Left bearing plate of a toy's spring motor. Datum: middle of its bottom edge, inner face; x back, y up.

- Shafts: 1.8 mm at (6.06, 13.92); 1.9 at (0, 6.7); 1.2 at (−6.74, 9.15) and (−9.59, 15.55); 2.5 at (0, 32.7).
- A spring cup, 16.5 across, sits round the first. Its 0.3 mm tabs are at 115° and 295°.
- The spring's outer hook stands outside the cup at 50°, its back 9.16 mm from that shaft and 0.15 to 5.15 mm inside the plate. It must not open when the key is forced with 350 N mm.
- The opposite plate sends 2.4 × 0.5 tangs through at x ±13.85, y 7.2, and struts 3.6 high below them.
- The 0.3 mm floor has slots 2.6 × 0.75 at x ±11.6.
- The body leaves 30.3 mm in x.
- The first shaft may push outward with 10 N.
- 30,000 a year, oiled, indoors.

The gears and the brake work properly only if their four shaft holes keep their spacing, so all five holes are pierced at one station of the die. The plate is 0.5 mm S355 steel, zinc-plated, and each hole is 0.08 mm over its shaft.

The outline is 30.1 mm long at its widest, inside the 30.3 mm allowed, and tapers to 6 mm at the top shaft.

The spring's hook would straighten under a forced key. A lug 5.5 mm wide is therefore folded from the sloping rear edge. It stands 0.2 mm behind the hook and reaches 5.2 mm in, which covers the whole strip. The load at which the hook gives way has to be tested.

Two slots near the shaft take the cup's tabs. At 350 N mm the spring lies solid round its core, and its strip leaves the coil 6.4 mm from the shaft, so it pulls the cup to one side with about 350/6.4 = 55 N. That pull passes within 1 mm of the tab at 115°, which takes nearly all of it. The tab won't shear off at 55/(1.8 × 0.3) = 102 MPa, but its edge bears on the slot with 55/(0.3 × 0.5) = 367 MPa and may dent, so the hook's test must watch this tab too.

The lower corners are notched for the struts. The ears left above them hold the slots for the opposite plate's tangs. Two tangs on the bottom edge pass through the floor and bend over.

The part in build123d (millimetres):

```python
"""Left plate. The flat plate of the motor, with a lug that keeps the spring's outer hook shut; its inner face is z = 0."""

import math
from build123d import *

TIN = 0.2
TAB_W, TAB_R, TAB_LAP = 1.8, 0.12, 1.1  # tab: width, bend radius, length that is bent over inside
SLOT_L, SLOT_W = 2.1, 0.5
STEEL = 0.5
TANG_W, TANG_LAP = 2.4, 1.0  # tangs are the tabs of thicker sheet
TANG_SLOT_L, TANG_PLAY = 2.6, 0.25
SKIRT_Z = 20.6
SKIRT_T = 0.3
MODULE = 0.3
CLOSE_UP = 0.03  # shafts stand this much closer, as the teeth push them apart in their holes
GREAT_Z, CRANK_PINION_Z, CRANK_WHEEL_Z, ESCAPE_PINION_Z = 54, 9, 40, 8
CRANK_Z = 27.6
GUIDE_UP = 26.0
ARBOR_WAY, ESCAPE_WAY, PALLET_WAY, PALLET_SPAN = 50.0, 160.0, 114.0, 7.0
FRAME_L = 28.2
FRAME_TOP_W = 6.0
FRAME_WALL_H = 9.0
FRAME_BROW = ((-3.5, 22.5, 3.0), (-11.5, 18.5, 2.0))  # a plate's front edge, down from the guide pin: x, height, blend
FRAME_Z, FRAME_TOP = SKIRT_Z + SKIRT_T, CRANK_Z + GUIDE_UP + 3.0
FRAME_TANG_UP, FLOOR_TANG_X, FRAME_EAR = 7.2, 11.6, 0.95
STRUT_H = 3.6
PIVOT_PLAY = 0.08
CUP_D = 16.5
CUP_T = 0.3
CUP_TABS = (115.0, 295.0)
CUP_NOTCH_WAY = 40.0
SPRING_T = 0.15
SPRING_HALF_TURNS, SPRING_PITCH, SPRING_OFF = 51, 0.222, 0.075
SPRING_HOOK_R = 0.7
SPRING_END_WAY = CUP_NOTCH_WAY + 10.0  # the outer hook begins here
KEEPER_W, KEEPER_H, KEEPER_GAP, KEEPER_SHIFT = 5.5, 5.2, 0.2, 1.8  # a lug of the left plate behind the outer hook's tail
CORE_D = 3.6
CORE_PIVOT_D = 1.8
CRANK_BODY_D = 1.9
PIVOT_D = 1.2
PILLAR_NECK_D = 2.5


def polar(radius, angle, centre=(0, 0)):
    return (centre[0] + radius * math.cos(math.radians(angle)), centre[1] + radius * math.sin(math.radians(angle)))


CRANK_AT = (0, CRANK_Z)
GUIDE_AT = (0, CRANK_Z + GUIDE_UP)
ARBOR_AT = polar(MODULE * (GREAT_Z + CRANK_PINION_Z) / 2 - CLOSE_UP, ARBOR_WAY, CRANK_AT)
ESCAPE_AT = polar(MODULE * (CRANK_WHEEL_Z + ESCAPE_PINION_Z) / 2 - CLOSE_UP, ESCAPE_WAY, CRANK_AT)
PALLET_AT = polar(PALLET_SPAN, PALLET_WAY, ESCAPE_AT)


def shape(*corners):
    """A closed sketch through corners (x, y) or (x, y, blend radius)."""
    with BuildSketch() as sketch:
        Polygon(*[c[:2] for c in corners], align=None)
        for x, y, *blend in corners:
            if blend:
                fillet(sketch.vertices().sort_by_distance((x, y, 0))[0], blend[0])
    return sketch.sketch


def edge(origin, onward, toward):
    """The end of a sheet: it runs on along z and bends toward y."""
    return Plane(origin, x_dir=Vector(toward).cross(Vector(onward)), z_dir=onward)


def bend(at, width, angle, radius, thick=TIN):
    """Adds a bend to the sheet's end, and gives the new end."""
    axis = Axis(at.origin + at.y_dir * math.copysign(radius + thick / 2, angle), at.x_dir * -math.copysign(1, angle))
    revolve(at * Face.make_rect(width, thick), axis, abs(angle))
    swung = lambda vector: vector.rotate(Axis((0, 0, 0), axis.direction), abs(angle))
    return Plane(axis.position + swung(at.origin - axis.position), at.x_dir, swung(at.z_dir))


def flat(at, width, length, thick=TIN, end_width=None, corner=None):
    """Adds a flat stretch to the sheet's end, and gives the new end."""
    far, blend = (end_width or width) / 2, [corner] if corner else []
    outline = shape((-width / 2, 0), (width / 2, 0), (far, length, *blend), (-far, length, *blend))
    extrude(Plane(at.origin, at.x_dir, -at.y_dir) * outline, thick / 2, both=True)
    return at.offset(length)


def tab(at, through, closed, way=1, size=(TAB_W, TAB_R, TAB_LAP), thick=TIN):
    """A tab on the sheet's end: straight as it is made, or bent over behind the sheet that it passes through."""
    width, radius, lap = size
    shank = max(through - radius, 0)
    if not closed:
        flat(at, width, shank + math.pi / 2 * (radius + thick / 2) + lap, thick)
    else:
        flat(bend(flat(at, width, shank, thick) if shank else at, width, 90 * way, radius, thick), width, lap, thick)


def tang(at, through, closed, thick=STEEL):
    tab(at, through, closed, 1, (TANG_W, thick / 2, TANG_LAP), thick)


def slots(at, spots, thick=TIN, size=(SLOT_W, SLOT_L), sunk=TIN / 2):
    """Slots in the face at a plane, for tabs whose outer faces stand at spots (point, direction)."""
    holes = [at * Pos(*polar(-sunk, heading, point)) * Rot(Z=heading) * Face.make_rect(*size) for point, heading in spots]
    extrude(holes, -thick, mode=Mode.SUBTRACT)


def on(plane, x, y, turn=0):
    return Plane(plane.location * Pos(x, y) * Rot(Z=turn))


FRAME_H = FRAME_TOP - FRAME_Z
CUP_SPOTS = [(polar(CUP_D / 2, a), a) for a in CUP_TABS]
SPRING_RADII = [(CORE_D + SPRING_T) / 2 + SPRING_OFF + k * SPRING_PITCH / 2 for k in range(SPRING_HALF_TURNS + 1)]
KEEPER_R = SPRING_RADII[-1] + SPRING_PITCH / 2 * math.cos(math.radians(SPRING_END_WAY)) + 2 * SPRING_HOOK_R + SPRING_T / 2 + KEEPER_GAP


def in_frame(point):
    return (point[0], point[1] - FRAME_Z)


def keeper_edge(along):
    """A point of a plate's sloping rear edge, which the keeper is folded from."""
    return polar(along, SPRING_END_WAY + 90, polar(KEEPER_R - STEEL, SPRING_END_WAY, in_frame(ARBOR_AT)))


def frame_plate(half_length, arbor_d):
    rear = keeper_edge((keeper_edge(0)[0] - half_length) / math.sin(math.radians(SPRING_END_WAY)))
    with BuildSketch() as sketch:
        add(shape((-half_length, 0), (half_length, 0), rear, (*keeper_edge(KEEPER_SHIFT + KEEPER_W), 3.0), (FRAME_TOP_W / 2, FRAME_H, 1.0), (-FRAME_TOP_W / 2, FRAME_H, 1.0), *FRAME_BROW, (-half_length, FRAME_WALL_H + 2)))
        for point, shaft in ((ARBOR_AT, arbor_d), (CRANK_AT, CRANK_BODY_D), (ESCAPE_AT, PIVOT_D), (PALLET_AT, PIVOT_D), (GUIDE_AT, PILLAR_NECK_D)):
            with Locations(in_frame(point)):
                Circle((shaft + PIVOT_PLAY) / 2, mode=Mode.SUBTRACT)
    return sketch.sketch


closed = True

with BuildPart() as part:
    extrude(frame_plate(FRAME_L / 2 + FRAME_EAR, CORE_PIVOT_D), STEEL)
    end = bend(edge((*keeper_edge(KEEPER_SHIFT), STEEL / 2), polar(1, SPRING_END_WAY), (0, 0, -1)), KEEPER_W, 90, STEEL, STEEL)
    flat(end, KEEPER_W, KEEPER_H - STEEL, STEEL, corner=1.0)
    top = Plane.XY.offset(STEEL)
    slots(top, [((way * FRAME_L / 2, FRAME_TANG_UP), 90 - 90 * way) for way in (-1, 1)], STEEL, (STEEL + TANG_PLAY, TANG_SLOT_L), STEEL / 2)
    with BuildSketch(top):
        with GridLocations(FRAME_L + 2 * FRAME_EAR, 0, 2, 1):
            Rectangle(2 * (FRAME_EAR + STEEL) + TANG_PLAY, 2 * STRUT_H + TANG_PLAY)
    extrude(amount=-STEEL, mode=Mode.SUBTRACT)
    slots(on(top, *in_frame(ARBOR_AT)), CUP_SPOTS, STEEL, (SLOT_W + 0.1, SLOT_L), CUP_T / 2)
    for x in (-FLOOR_TANG_X, FLOOR_TANG_X):
        tang(edge((x, 0, STEEL / 2), (0, -1, 0), (0, 0, 1)), SKIRT_T, closed)

result = part.part
```
